- Reduces 49:12 in a servo, and turns about a fixed post that stands in its way.
- Datum: the post's top, on the wheel's axis, z up. The post is 7.4 mm across and reaches down past z −4.
- Driven by a pinion of 12 teeth, module 0.3, 20°, shift +0.5, 9.15 mm away, with teeth from z −4.2 to −2.2.
- A larger wheel lies below that pinion, its top at z −4.2. Above it, on the same axis, turns another pinion, 6.32 mm across, from z −2.1 up. A further wheel reaches over this one from z 2.8 up.
- Carries a hardened pinion, also 12 teeth, module 0.3, shift +0.5, whose end is turned down to 4.02 mm from z 0.1 to 2.3, teeth still standing.
- 0.30 N·m at stall, 1,350 rpm, greased.
- 50,000 a year.

The teeth have to mesh below the post's top, while the pinion sits above it. That makes the wheel a bell: teeth on the rim, crown over the post.

The rim is 1.3 mm thick and lies from z −3.8 to −2.5. This clears the wheel below and the pinion that starts at z −2.1. Above the rim the bell is 10 mm across, since that pinion comes within 6 mm of the axis. Its bore of 8 mm runs 0.3 mm clear of the post and leaves a wall of 1 mm.

At stall the teeth carry 0.30 / 0.00735 = 41 N, or 105 MPa before the form factor, which 42CrMo4 takes. I turn and drill the bell from bar, broach the crown and hob the rim; the bell is narrower than the tooth roots, so the hob passes.

The crown is 2.1 mm thick. Its toothed socket is 0.02 mm tight on the hard pinion's end, and a 0.3 mm lead-in guides it.

CAD program (FreeCAD, mm):

```python
"""Second wheel. A bell that stands over the post, with its teeth on the rim.

z = 0 is the rim's underside, which lies at z -3.8 from the post's top; z points up in both.
"""

import math
import FreeCAD as App
import Part
from FreeCAD import Vector

STAGES = [(0.3, 10, 51, 0.42, 0.06), (0.3, 12, 49, 0.5, 0.03), (0.3, 12, 49, 0.5, 0.02), (0.4, 13, 42, 0.4, 0.02)]
PINIONS = [(module, pinion, shift, 0.0) for module, pinion, _, shift, _ in STAGES]
WHEELS = [(module, wheel, -shift, backlash) for module, _, wheel, shift, backlash in STAGES]
PRESSURE_ANGLE = 20
SOCKET_LEAD_IN = 0.3
SMALL_STUB_D = 4.0
SMALL_PILOT = 3.1
SECOND_WHEEL_T, BELL_D, BELL_BORE, BELL_DEPTH, BELL_H = 1.3, 10.0, 8.0, 4.0, 6.1


def polar(radius, angle):
    return Vector(radius * math.cos(angle), radius * math.sin(angle), 0)


def tip_diameter(gear):
    module, teeth, shift, _ = gear
    return module * (teeth + 2 + 2 * shift)


def flank(gear, tip_d=None):
    """Radius and half the tooth's angle at the root, and at the foot, middle and tip of the involute."""
    module, teeth, shift, backlash = gear
    pressure = math.radians(PRESSURE_ANGLE)
    base, root = module * teeth / 2 * math.cos(pressure), module * (teeth / 2 - 1.25 + shift)
    foot, tip = max(base, root), (tip_d or tip_diameter(gear)) / 2
    at_base = (math.pi / 2 + 2 * shift * math.tan(pressure) - backlash / module) / teeth + math.tan(pressure) - pressure
    rolls = [(r, math.acos(min(1, base / r))) for r in (root, foot, (foot + tip) / 2, tip)]
    return [(r, at_base - math.tan(roll) + roll) for r, roll in rolls]


def gear_face(gear):
    """An involute gear with a tooth on +x."""
    root, foot, middle, tip = flank(gear)
    pitch, edges = 2 * math.pi / gear[1], []
    for tooth in range(gear[1]):
        at = lambda point, side, on=0: polar(point[0], (tooth + on) * pitch + side * point[1])
        if foot[0] > root[0]:
            edges.append(Part.LineSegment(at(root, -1), at(foot, -1)).toShape())
        edges.append(Part.Arc(at(foot, -1), at(middle, -1), at(tip, -1)).toShape())
        edges.append(Part.Arc(at(tip, -1), at(tip, 0), at(tip, 1)).toShape())
        edges.append(Part.Arc(at(tip, 1), at(middle, 1), at(foot, 1)).toShape())
        if foot[0] > root[0]:
            edges.append(Part.LineSegment(at(foot, 1), at(root, 1)).toShape())
        edges.append(Part.Arc(at(root, 1), at(root, 0, 0.5), at(root, -1, 1)).toShape())
    return Part.Face(Part.Wire(edges))


def socket_outline(gear, tip_d):
    """The corners of a broached hole that takes a gear's teeth up to tip_d."""
    points = list(dict.fromkeys(flank(gear, tip_d)))
    tooth = [(r, -half) for r, half in points] + points[::-1]
    return [polar(r, 2 * math.pi * k / gear[1] + half) for k in range(gear[1]) for r, half in tooth]


def socket_face(outline):
    return Part.Face(Part.makePolygon(outline + outline[:1]))


rim = gear_face(WHEELS[1]).extrude(Vector(0, 0, SECOND_WHEEL_T))
bell = Part.makeCylinder(BELL_D / 2, BELL_H)
bell = bell.makeChamfer(0.5, [e for e in bell.Edges if e.CenterOfMass.z > BELL_H - 0.01])
wheel = rim.fuse(bell).removeSplitter()
wheel = wheel.cut(Part.makeCylinder(BELL_BORE / 2, BELL_DEPTH))
wheel = wheel.cut(socket_face(socket_outline(PINIONS[2], SMALL_STUB_D)).extrude(Vector(0, 0, BELL_H)))
wheel = wheel.cut(Part.makeCone(SMALL_PILOT / 2, SMALL_PILOT / 2 + SOCKET_LEAD_IN, SOCKET_LEAD_IN,
                                Vector(0, 0, BELL_H - SOCKET_LEAD_IN)))

result = wheel
Part.show(result)
```
